- A light steel plunger, about 5 g, hangs over the claw of a vial gripper. This part is its lower end, and a vial's cap has to lift it.
- Datum: the lowest point of the part, on the plunger's axis, with the claw empty.
- Cap: aluminium, 11 mm across, 10 mm at its top edge. It comes in from the side with its top at 2.6 mm, and starts with its edge about 4 mm from the axis.
- Once held, the cap's top is at 2.0 mm and its centre 3 mm off the axis.
- Plunger: a pressed-in spigot, 3.08 mm across and 4.5 mm long, below a shoulder at 7.2 mm.
- Upper stop: the underside of the gripper at 11.6 mm, round a 4.6 mm guide bore, 22 mm long. The plunger should rise 4.4 mm before this part meets it.
- The nearest leg of the claw is 7.2 mm from the axis.
- No lubricant. 3,000 a year.

The cap moves sideways but has to push upwards, so the underside is a shallow cone. It rises 4.2 mm from a small flat to a radius of 7 mm, at 34°. With a friction of 0.2 the cap's side push is about equal to its upward push. It also presses the plunger against its guide, where friction takes about a third of the upward push. So the cap needs a side push of about 1.5 times the plunger's weight, 0.07 N. On a 60° cone the side push would be three times the upward one, friction in the guide would take up all of the latter, and the plunger would jam.

The 7 mm radius reaches 3 mm past the cap's edge at the start, so the cap always meets the slope and never a side wall. The claw's leg allows no more.

I mould it in acetal, which slides on aluminium without oil. The top is dished, which keeps the cone's wall just under 2 mm thick.

In the middle a stem, 5.9 mm across, rises to the plunger's shoulder at 7.2 mm. It stands 2.2 mm above the rim, so the stem meets the gripper first, after 4.4 mm. Its 3.0 mm bore, 5 mm deep, grips the spigot with 0.08 mm of interference.

The part in OpenSCAD (millimetres):

```openscad
// Feeler foot. Wide and shallow, so that a cap which enters the claw from the side lifts the feeler and does not cock it.

$fn = 96;
eps = 0.01;

CLAW_TOP = -15;
CAP_H = 5.4;
FEELER_GUIDE = 22;
FEELER_LIFT = 2;
FEELER_TRAVEL = 4.4;

FOOT_R = 7;
FOOT_H = 4.2;
FOOT_BORE = 3;
SPIGOT_L = 4.5;
FOOT_Z = CLAW_TOP + CAP_H - FEELER_LIFT - FEELER_GUIDE;
COLLAR_Z = -FEELER_GUIDE - FEELER_TRAVEL;

rim = FOOT_H + 0.8;
collar = COLLAR_Z - FOOT_Z;
bore_depth = SPIGOT_L + 0.5;

module foot() {
    difference() {
        rotate_extrude()
            polygon([
                [0, 0], [0.8, 0], [FOOT_R, FOOT_H], [FOOT_R, rim],
                [5, rim], [3, 3.6], [2.95, collar], [0, collar]
            ]);
        translate([0, 0, collar - bore_depth])
            cylinder(d = FOOT_BORE, h = bore_depth + eps);
    }
}

foot();
```
